This panel closes the rear of a robot's belly box and is the front of the drawer that brings out a 7.2 kg battery with a plug at its far end; 60 a year are needed, for dusty, dripping halls. Measured from the middle of the box's underside, the box is 154 mm wide, screw heads under the frame hang down to 128 mm, and two guides end flush with the box's rim at ±69 mm, 20 mm up, each with an M5 thread for a hand-turned screw. A 2 mm tray back lies behind the panel and is clamped with it by M4 screws at ±48 mm, 96 mm up (pull handle and outer cover), ±17 mm, 69 mm up (a diode module) and ±42 mm, 30 mm up (a charging block, whose round 13.4 mm cable outlet passes through on the centre line).

The panel is clamped to the tray's back, so it needs no stiffening folds: a flat 2 mm blank of DC01 steel, laser-cut, tumbled and powder-coated.

It is 158 mm wide, 2 mm past the box on each side, so it covers the rim. Its height is 125 mm. That leaves 3 mm under the frame's screw heads, which the door must pass each time the drawer slides out. The slot above it is left to the outer cover.

The guides' ends are the stop: the door meets them and two screws hold it there. Their holes are 6 mm for M5, so the drawer can settle sideways on its plug before it is tightened.

The other screws get 4.5 mm holes, and the charging outlet a 14 mm hole. No thread is cut in the sheet, since 2 mm would give an M4 screw under three turns. Corners have a 3 mm radius for the hands that pull the drawer.

CAD program (OpenSCAD, mm):

```openscad
// Battery door. The origin is on the floor, 118 mm below the middle of the box's underside; x points to the rear and z up.

$fn = 96;

CLEAR_4 = 4.5;
CLEAR_5 = 5.5;
SHEET = 2;
FRAME_Z = 252;
BELLY_Z = 118;
BELLY_W = 154;
BELLY_L = 416;
DOOR_X = BELLY_L / 2 - SHEET;
DOOR_TOP = FRAME_Z - 9;  // it passes 3 mm under the screw heads below the frame
GUIDE = [12, 26];
GUIDE_SCREW_Z = 138;
GUIDE_Y = BELLY_W / 2 - SHEET - GUIDE[0] / 2;
CHARGER_Z = 148;
CHARGER_SCREW_Y = 42;
CHARGER_HOLE_D = 14;
DIODE_Z = 187;
DIODE_SCREW_Y = 17;
END_COVER_SCREW = [48, 214];
CORNER_R = 3;

// A pair of round holes, at y and -y.
module hole_pair(place, d) {
    for (s = [1, -1])
        translate([s * place[0], place[1]])
            circle(d = d);
}

// What passes both the door and the tray's back.
module door_holes(charger_d) {
    hole_pair(END_COVER_SCREW, CLEAR_4);
    hole_pair([DIODE_SCREW_Y, DIODE_Z], CLEAR_4);
    hole_pair([CHARGER_SCREW_Y, CHARGER_Z], charger_d);
    translate([0, CHARGER_Z])
        circle(d = CHARGER_HOLE_D);
}

y = BELLY_W / 2 + SHEET;

translate([DOOR_X, 0, 0])
    rotate([90, 0, 90])
        linear_extrude(height = SHEET)
            difference() {
                offset(r = CORNER_R)
                    offset(delta = -CORNER_R)
                        translate([-y, BELLY_Z])
                            square([2 * y, DOOR_TOP - BELLY_Z]);
                door_holes(CLEAR_4);
                // thumb screws
                hole_pair([GUIDE_Y, GUIDE_SCREW_Z], CLEAR_5 + 0.5);
            }
```
